- The foot under one end of a router's gantry beam, where the beam sits on its upright.
- Datum: u outward from the upright's inner face, v rearward from its toe.
- Beam: steel tube, its underside over v = 160 to 310, across the full width of the upright. Its 8 mm floor has 11 mm holes at (165, 190) and (30, 228), and its top has 19 mm holes above them, for screw and key. The pad is a permanent part of it.
- Upright's head plate: u = 0 to 190, v = 160 to 420. M10 threads at (30, 340), (160, 340), (30, 394), (160, 394), (165, 190) and (30, 228). 8 mm dowels at (30, 367) and (160, 367).
- Cables and tubes, a bundle of about 70 x 30 mm, rise at (95, 352).
- The gantry is squared on its rails before this joint is fixed for good; allow 0.5 mm each way.
- Peak forces: 1,500 N along v, 750 N along u.
- 400 a year.

Most of the screws must be reached from above, so the pad can't end with the beam. I give it the full outline of the head plate, 190 x 260 mm. That leaves a ledge 110 mm deep behind the beam, with four M10 screws, both dowels and the cable opening of 76 x 44 mm. The other two screws have their heads inside the beam: they go in through the holes in its top, and pass through its floor and the pad.

All six screw holes are 11 mm, which gives the 0.5 mm each way for squaring. Friction then holds: six screws at 20 kN and 0.15 resist 18 kN, against a peak of 1.7 kN. The dowel holes are reamed to 8.02 mm, and guide a 7.8 mm drill and then a 7.97 mm reamer into the head plate once the gantry is square. So the dowels are pressed into the head plate and slip in the pad. Dowels set earlier would lock in the error.

The blank is laser-cut from 15 mm S235, welded to the beam and then faced to 13 mm, because welding warps it.

CAD program (FreeCAD, mm):

```python
"""Beam pad."""

import FreeCAD as App
import Part
from FreeCAD import Vector


def grid(xs, ys):
    return [(x, y) for x in xs for y in ys]


def pair(half, middle=0):
    return (middle - half, middle + half)


GANTRY_Y = 2500
CLEAR = {4: 4.5, 5: 5.5, 6: 6.6, 8: 9, 10: 11}
DOWEL_SLIP = 8.02
UP_Y = GANTRY_Y - 160
UP_W = 190
UP_L = 420
SLANT_V = GANTRY_Y - UP_Y
PAD_T = 13  # as milled
HEAD_SCREWS, HEAD_DOWELS = grid((30, 160), pair(27, 367)), grid((30, 160), [367])  # behind the beam
BEAM_SCREWS = [(165, 190), (30, 228)]
CABLE_WAY, CABLE_WAY_SIZE = (95, 352), (76, 44)


def block(xs, ys, zs):
    return Part.makeBox(xs[1] - xs[0], ys[1] - ys[0], zs[1] - zs[0], Vector(xs[0], ys[0], zs[0]))


def rounded(size, r, zs, at=(0, 0)):
    b = block(pair(size[0] / 2, at[0]), pair(size[1] / 2, at[1]), zs)
    upright = [e for e in b.Edges if e.BoundBox.XLength < 0.01 and e.BoundBox.YLength < 0.01]
    return b.makeFillet(r, upright)


def holes(spots, d, depth):
    return [Part.makeCylinder(d / 2, depth, Vector(x, y, 0)) for x, y in spots]


t = PAD_T
screw_hole = CLEAR[10]
dowel_hole = DOWEL_SLIP

p = block((0, UP_W), (SLANT_V, UP_L), (0, t))
p = p.cut(rounded(CABLE_WAY_SIZE, 10, (0, t), CABLE_WAY))
p = p.cut(holes(HEAD_SCREWS + BEAM_SCREWS, screw_hole, t))
p = p.cut(holes(HEAD_DOWELS, dowel_hole, t))

result = p
Part.show(result)
```
